This plate holds a bench robot arm to a flat bench by four M10 screws on a 262 mm circle, at 45° to the front, against 100 N m of overturning and 60 N m of twist. A 10 mm disc and the waist post stand on its centre, held by four M6 screws at 45° and two 5 mm dowels at 0° and 90°, all on a 62 mm circle; a 16 mm cable bundle rises through the post. Two 25-pole D connectors, each on a 62 × 20 × 1.5 mm plate, face outward at 165° and 195° (screws 47.04 mm apart, bodies 41.3 × 10.7 mm), four M5 air unions with 6 mm of thread at 248°, and at 293°, 133 mm out, a stop lever 8 mm square and 25 mm long pivots on a radial 4 mm pin, 13 mm above the bench, and must rest at 45° either way; 60 are needed a year, for a dry laboratory.

Cables have to cross from the rim to the centre, and nothing may hang below the bench face. I therefore mill the plate from 22 mm 6061-T6 and cut an 18 mm deep gallery into its underside, which the bench closes. A 4 mm roof remains. A 28 mm wide tunnel, cut right through the plate and roofed by the disc, leads on to the 40 mm centre hole.

Flats on the rim seat the connectors' plates, with 42 mm wide openings for the connectors' bodies. The air unions get a wall of 6 mm, the length of their thread.

The bolt pockets are 12 deep, which leaves 10 mm under each head. They are open to the rim, because a closed 22 mm pocket would leave only a 3 mm skin in a 290 mm plate.

The lever's slot is 34.2 × 9 mm with round ends. Those ends meet the lever's edges when it leans 45°, so the slot itself is the stop. The rim holes are drilled in a jig, and powder coating finishes the plate, with its threads and pin holes plugged against the powder.

CAD program (build123d, mm):

```python
"""Base plate."""

import math
from build123d import *

GRIP = 0.03
CLEARANCE = {3: 3.4, 4: 4.5, 5: 5.5, 6: 6.6, 8: 8.5, 10: 11}
BEARING = {688: (8, 16, 5), 6800: (10, 19, 5), 3000: (10, 26, 12), 6001: (12, 28, 8), 6201: (12, 32, 10), 6805: (25, 37, 7), 6005: (25, 47, 12), 6006: (30, 55, 13), 6008: (40, 68, 15)}  # bore, outside, width
DOWEL_D = 5
WHEEL_SCREWS = 62
BASE_D = 290
BASE_T = 22
DISC_D = 232
BOLT_CIRCLE, BOLT_POCKET_D, BOLT_POCKET_DEPTH = 262, 22, 12  # the pockets are open to the rim; four M10 to the bench
PLUG_ANGLES, PLUG_FLAT_R, PLUG_Z = (165, 195), 141, 11  # two flats at the back
PLUG_SCREWS = 47.04
INLET_ANGLE, INLET_PITCH, INLET_WALL = 248, 12, 6  # four air inlets on a third flat
INLET_FLAT_R = 142
GALLERY_R, GALLERY_DEPTH, TUNNEL_W, PLUG_WAY = (58, 112), 18, 28, 42  # cable ways under the base
STOP_R = 133
PEG_ANGLE = 113
TOGGLE_Z = 13
TOGGLE_PIN = (4, 28)
TOGGLE_SLOT = (34.2, 9, 15)
POST_DOWEL_Z = 12
CORNER_R = 6.5


def polar(r, angle, centre=(0, 0)):
    return centre[0] + r * math.cos(math.radians(angle)), centre[1] + r * math.sin(math.radians(angle))


def round_places(d, count, start=45):
    return [polar(d / 2, start + k * 360 / count) for k in range(count)]


def spun(angle):
    return Rot(0, 0, angle)


def up(z):
    return Pos(0, 0, z)


RADIAL = Rot(0, 90, 0)  # z along what was x
TOGGLE = spun(PEG_ANGLE + 180) * Pos(STOP_R, 0, TOGGLE_Z) * RADIAL * spun(180)  # z along its pin, x up
PLUGS = [spun(angle) * Pos(PLUG_FLAT_R, 0, PLUG_Z) * RADIAL for angle in PLUG_ANGLES]
INLETS = [spun(INLET_ANGLE) * Pos(INLET_FLAT_R, (k - 1.5) * INLET_PITCH, GALLERY_DEPTH / 2) * RADIAL for k in range(4)]
WHEEL_DOWELS = [polar(WHEEL_SCREWS / 2, angle) for angle in (0, 90)]

with BuildPart() as plate:
    with BuildSketch():
        Circle(BASE_D / 2)
        for angle, r in [(angle, PLUG_FLAT_R) for angle in PLUG_ANGLES] + [(INLET_ANGLE, INLET_FLAT_R)]:
            with Locations(spun(angle) * Pos(r, 0)):
                Rectangle(BASE_T, DISC_D, align=(Align.MIN, Align.CENTER), mode=Mode.SUBTRACT)
        Circle(BEARING[6008][0] / 2, mode=Mode.SUBTRACT)
        with Locations((-GALLERY_R[0] / 2 - 10, 0)):
            SlotCenterToCenter(GALLERY_R[0], TUNNEL_W, mode=Mode.SUBTRACT)
    extrude(amount=BASE_T)
    with BuildSketch():  # the gallery in which leads and tubes spread to the connectors and inlets
        Circle(GALLERY_R[1])
        Circle(GALLERY_R[0], mode=Mode.SUBTRACT)
        for angle in PLUG_ANGLES:
            with Locations(spun(angle) * Pos(PLUG_FLAT_R, 0)):
                Rectangle(2 * PLUG_WAY, PLUG_WAY)
        with Locations(spun(INLET_ANGLE) * Pos(INLET_FLAT_R - INLET_WALL, 0)):
            RectangleRounded(4 * INLET_PITCH, 4 * INLET_PITCH + 6, CORNER_R, align=(Align.MAX, Align.CENTER))
    extrude(amount=GALLERY_DEPTH, mode=Mode.SUBTRACT)
    with BuildSketch(Plane.XY.offset(BASE_T)):
        with Locations(spun(PEG_ANGLE + 180) * Pos(STOP_R, 0)):
            SlotOverall(*TOGGLE_SLOT[:2], rotation=90)
    extrude(amount=-TOGGLE_SLOT[2], mode=Mode.SUBTRACT)
    with BuildSketch(Plane.XY.offset(BASE_T)):
        with PolarLocations(BASE_D / 2, 4, 45):
            SlotCenterToCenter(BASE_D - BOLT_CIRCLE, BOLT_POCKET_D)
    extrude(amount=-BOLT_POCKET_DEPTH, mode=Mode.SUBTRACT)
    with Locations(*round_places(BOLT_CIRCLE, 4)):
        Hole(CLEARANCE[10] / 2)
    with Locations(*round_places(WHEEL_SCREWS, 4)):
        Hole(6 / 2)
    with Locations(*[(x, y, BASE_T) for x, y in WHEEL_DOWELS]):
        Hole((DOWEL_D - GRIP) / 2, BASE_T - POST_DOWEL_Z + 2)
    with Locations(TOGGLE * up(BASE_D / 2 - STOP_R)):
        Hole((TOGGLE_PIN[0] - GRIP) / 2, TOGGLE_PIN[1] + 2)
    with Locations(*[plug * Pos(0, side * PLUG_SCREWS / 2) for plug in PLUGS for side in (-1, 1)]):
        Hole(3 / 2, 9)
    with Locations(*INLETS):
        Hole(5 / 2, INLET_WALL + 1)

result = plate.part
```
